- Roof and backbone of a robot's scraper blade; also the stop for the blade's tilt.
- Origin: centre line, at the plate's underside; y runs rearward.
- Wing hinge pins: 13.9 mm spigots at x ±472, y 4, from below.
- Blade: an upright 8 mm plate welded underneath, curved at 1,250 mm radius about y −1,147, ending at x ±435.
- On top: sensors on M5 screws at x ±70 and ±230, y 128; lead clips on M5 at x ±120, y 165.
- Tilt axis: x 0, 36 mm below. A cross bar behind y 163 has its top edge 10 mm below; the tilt must end on it at 3°.
- Hood skins at x ±329: their front edge runs from y 159, 22 mm up, to y 138, 70 mm up. The blade rises 20 mm and tilts.
- A hoof: 3.3 kN on either end. Slurry. 400 a year.

Hoof and hinge loads meet at the ends, which reach 71 mm past the blade's last support. In 8 mm plate about 178 mm wide there, a hoof at the very edge gives 3,300 × 71 / (178 × 8² / 6) = 123 MPa, under the 210 or so at which 304 yields. The ends are broad rounded ears that cover the hinges.

The plate is laser-cut, so the outline can do several jobs at no cost. A tongue 382 mm wide reaches back over the cross bar to y 175. Its corners, 191 mm out, land on the bar after 10 mm, which is the 3° wanted. Notches at x 322 to 338 go forward to y 146, so the rising plate misses the hood skins.

In the middle the front edge lies at y 11, well ahead of the blade, and keeps slurry from riding over it.

The hinge holes are reamed to 14 mm. The upper edge is rounded by 2 mm for hooves.

The part in build123d (millimetres):

```python
"""Top plate."""

from build123d import *

UP = (0, 0, 1)
HINGE_X = 472
HINGE_Y = 4
BLADE_CLIP = (120, 165)
PLATE_T = 8
PLATE_ROUND = 2
PLATE_EDGE = [(191, 175, 3), (191, 158, 3), (322, 158, 3), (322, 146, 5), (338, 146, 5), (338, 158, 3), (375, 158, 90), (425, 170, 120), (507, 170, 46), (502, -38, 28), (390, 11, 220)]
HINGE_SPIGOT = 14
SENSOR_X = 150
SENSOR_Y = 128
SENSOR_PITCH = 160


def outline(corners, inset=0.0):
    """A flat face through the corners, drawn in all round by inset."""
    if sum(a[0] * b[1] - a[1] * b[0] for a, b in zip(corners, corners[1:] + corners[:1])) < 0:
        corners = corners[::-1]
    points = [Vector(c[0], c[1]) for c in corners]
    inward = [Vector(UP).cross(b - a).normalized() for a, b in zip(points, points[1:] + points[:1])]
    points = [p + (inward[k - 1] + inward[k]) * (inset / (1 + inward[k - 1].dot(inward[k]))) for k, p in enumerate(points)]
    face = Face(Wire.make_polygon(points))
    for point, corner in zip(points, corners):
        if len(corner) > 2 and corner[2]:
            vertex = [face.vertices().sort_by_distance(point)[0]]
            face = face.fillet_2d(corner[2] - inset, vertex) if corner[2] > 0 else face.chamfer_2d(-corner[2], -corner[2], vertex)
    return face


def symmetric(half):
    return half + [(-c[0], *c[1:]) for c in half[::-1]]


SENSOR_SCREWS = symmetric([(SENSOR_X + s * SENSOR_PITCH / 2, SENSOR_Y) for s in (-1, 1)])

with BuildPart() as part:
    extrude(outline(symmetric(PLATE_EDGE)), PLATE_T)
    fillet(part.edges().group_by(Axis.Z)[-1], PLATE_ROUND)
    with Locations(symmetric([(HINGE_X, HINGE_Y)])):
        Hole(HINGE_SPIGOT / 2)
    with Locations(SENSOR_SCREWS + symmetric([BLADE_CLIP])):
        Hole(5 / 2)

result = part.part
```
